- The weather skin of a turning camera column that encloses its motors and belts.
- Datum: the tilt axis where it crosses the upright pan axis; x along the tilt axis, y backward, z up.
- Two fork uprights fill x = 43 to 58 on each side, y = -62 to 72, up to z = 54. Screws can come through them from outside at y = -5, z = -54 and y = 45, z = -52.
- Motors reach y = 93; drive parts reach x = 85 on one side, a board and its cables x = -86 on the other, and both need access from there.
- The plate that carries the uprights lies at z = -216 to -208. It is round in front, radius 86.5, and ends at y = 108.5.
- The fixed foot's lid ends at z = -221.
- A neck 48 wide and 60 deep swings between the uprights, from 90° forward to 45° back. From 62 to 78 above the axis it widens to 68. Above it the head's flat underside stays 90 from the axis, and reaches 168 forward.
- Two shaft seals, 47 outside, sit round the tilt axis inside the uprights.
- Splashes and knocks. Two a year.

Round outside, slotted on top and full of pockets, this skin would need a costly mould. For two a year it is printed in PA12 powder, smoothed and painted.

Its foot is round in front, radius 93, and starts 3 above the lid. Higher up the front steps back to 72, clear of the head's underside when the head looks down. A slot 70 wide at its floor lets the neck swing; with the neck level, 11 mm remain below it. When it leans back, its wide top has 3 mm on each side. The back shoulder has a radius of 112 about a point 40 below the axis. At 45° back it reaches 112 - 40 x cos 45° = 84 toward the head, whose underside is at 90.

The skin is 3 thick in front, on top and behind, and 6 on the flanks and round the foot, whose lower edge is chamfered down to 1.8. The slot's walls taper from 7.7 at its floor to 4.8 at the top, and hold the seals in bores of 47.4. Blocks under the slot take four thread-forming screws from the uprights.

Both sides are open for access. Round each opening runs a land 4 below the surface and 2 thick, for a cover on foam tape, with five screw holes.

CAD program (CadQuery, mm):

```python
"""Column shell. z counts from the sole of the fixed foot, so the tilt axis lies at z = 356."""

import math
import cadquery as cq

SIDES = (1, -1)
PILOT = {2.9: 2.3, 3.5: 2.8, 4.2: 3.3}  # for thread-forming screws in PA12
BEARING_OD = 47
TILT_Z = 356
SEAL_GAP = 1  # under the covers: their foam tape is squeezed by a third
CHEEK_X = 43
SHELL_SCREWS = ((-5, 302), (45, 304))
COLUMN_R, FLANK_R, COLUMN_FRONT, COLUMN_BACK, COLUMN_LOW, COLUMN_CHAMFER = 93, 152, 72, 112, 138, 150
COLUMN_CHIN, CHIN_R, CROWN, SKIN, COVER_RIM = 155, 22, 8, 3, 6
SLOT_Z, SLOT_HALF, SLOT_LIP = 315, (35, 38), 2.5
COVER_SCREWS = ((-57, 333), (50, 392), (97, 291), (97, 160), (-52, 160))


def slab(length, width, z0, z1):
    return cq.Workplane("XY", origin=(0, 0, z0)).box(length, width, z1 - z0, centered=(True, True, False))


def pins(d, points, x, length):
    """Pins along the tilt axis, from x on, at points (y, z)."""
    return cq.Workplane("YZ", origin=(x, 0, 0)).pushPoints(points).circle(d / 2).extrude(length)


def column_plan(inset, z=0):
    """Round in front, drawn in toward the back."""
    r, flank, y = COLUMN_R - inset, FLANK_R - inset, COLUMN_BACK + 6
    x = COLUMN_R - FLANK_R + math.sqrt(flank**2 - y**2)
    half = math.asin(y / flank) / 2
    mid_x, mid_y = COLUMN_R - FLANK_R + flank * math.cos(half), flank * math.sin(half)
    return (
        cq.Workplane("XY", origin=(0, 0, z))
        .moveTo(-r, 0)
        .threePointArc((0, -r), (r, 0))
        .threePointArc((mid_x, mid_y), (x, y))
        .lineTo(-x, y)
        .threePointArc((-mid_x, mid_y), (-r, 0))
        .close()
    )


def column_side(x, inset, drop, chin):
    """Seen along the tilt axis: a round cheek, a long shoulder behind it, and the chin over the foot."""
    front, back, top = COLUMN_FRONT - inset, COLUMN_BACK - inset, TILT_Z + COLUMN_FRONT - inset - drop
    low, reach = COLUMN_LOW - 5, COLUMN_FRONT + CHIN_R
    side = (
        cq.Workplane("YZ", origin=(x, 0, 0))
        .moveTo(back, low)
        .lineTo(back, top - back)
        .tangentArcPoint((0, top), relative=False)
        .tangentArcPoint((-front, top - front), relative=False)
    )
    if chin:
        side = (
            side.lineTo(-front, COLUMN_CHIN + CHIN_R)
            .tangentArcPoint((-reach, COLUMN_CHIN - inset), relative=False)
            .lineTo(-reach, low)
        )
    else:
        side = side.lineTo(-front, low)
    return side.close()


def column_profile(inset, chin=True):
    """The side outline, crowned: it falls toward both covers."""
    stations = ((-COLUMN_R - 1, CROWN), (-SLOT_HALF[0], 0), (SLOT_HALF[0], 0), (COLUMN_R + 1, CROWN))
    wires = [column_side(x, inset, drop, chin).val() for x, drop in stations]
    return cq.Workplane(obj=cq.Solid.makeLoft(wires, True)).clean()


def cover_seat(y):
    """How far out the head of a cover screw bears."""
    flank = math.sqrt(COLUMN_R**2 - y**2) if y < 0 else COLUMN_R - FLANK_R + math.sqrt(FLANK_R**2 - y**2)
    return round(flank - 4.5, 1)


def cover_recess():
    return (
        column_profile(COVER_RIM, False)
        .cut(column_plan(SKIN + SEAL_GAP).extrude(2 * TILT_Z))
        .cut(slab(4 * COLUMN_R, 4 * COLUMN_R, 0, COLUMN_CHAMFER + 1))
    )


def column_room():
    inside = (
        column_plan(2 * SKIN, COLUMN_LOW - 1)
        .extrude(2 * TILT_Z - COLUMN_LOW + 1)
        .intersect(column_profile(SKIN))
    )
    room = (
        column_profile(COVER_RIM + 7, False)
        .cut(slab(4 * COLUMN_R, 4 * COLUMN_R, 0, COLUMN_CHAMFER + 8))
        .union(inside)
        .cut(slab(2 * CHEEK_X - 0.6, 4 * COLUMN_R, SLOT_Z - SKIN, 2 * TILT_Z))
    )
    for s in SIDES:
        for y, z in COVER_SCREWS:
            room = room.cut(pins(16, [(y, z)], s * (cover_seat(y) - 10.5), s * 40))
        for y, z in SHELL_SCREWS:
            boss = cq.Workplane("XY").box(CHEEK_X - 27, 11, SLOT_Z - z + 5.5).edges("|X").fillet(2)
            room = room.cut(boss.translate((s * (CHEEK_X + 27) / 2, y, (SLOT_Z + z - 5.5) / 2)))
    return room


def on_crease(edge):
    """The edges where the crowned top and front meet the flanks."""
    return (
        edge.BoundingBox().zmax > TILT_Z - 30
        and min(abs(v.X) for v in edge.Vertices()) > 40
        and abs(edge.Center().y) > 1
    )


def on_slot_lip(edge):
    """The edges where the slot meets the skin; those inside it run straight through."""
    center = edge.Center()
    return (
        abs(center.x) < SLOT_HALF[1]
        and center.z > SLOT_Z - 1
        and edge.BoundingBox().ylen < COLUMN_FRONT + COLUMN_BACK - 30
    )


foot = cq.Solid.makeLoft([column_plan(4.2, COLUMN_LOW).val(), column_plan(0, COLUMN_CHAMFER).val()])
column = (
    cq.Workplane(obj=foot)
    .union(column_plan(0, COLUMN_CHAMFER).extrude(2 * TILT_Z - COLUMN_CHAMFER))
    .intersect(column_profile(0))
)
column = column.edges().filter(on_crease).fillet(3.5)

slot_top = TILT_Z + COLUMN_FRONT + 2
slot = (
    cq.Workplane("XZ")
    .polyline([(SLOT_HALF[0], SLOT_Z), (SLOT_HALF[1], slot_top), (-SLOT_HALF[1], slot_top), (-SLOT_HALF[0], SLOT_Z)])
    .close()
    .extrude(2 * COLUMN_R, both=True)
    .edges("|Y")
    .edges("<Z")
    .fillet(8)
)
column = column.cut(slot)
column = column.edges().filter(on_slot_lip).fillet(SLOT_LIP)

column = column.cut(cover_recess()).cut(column_room())
# the lip seals are bonded in, centred by their sleeves
column = column.cut(pins(BEARING_OD + 0.4, [(0, TILT_Z)], -CHEEK_X, 2 * CHEEK_X))
for s in SIDES:
    for y, z in COVER_SCREWS:
        seat = s * (cover_seat(y) - 2.5)
        column = column.cut(pins(12.6, [(y, z)], seat, s * 30))
        column = column.cut(pins(PILOT[3.5], [(y, z)], seat, -s * 8.1))
    column = column.cut(pins(PILOT[4.2], SHELL_SCREWS, s * CHEEK_X, -s * 13))

result = column
```
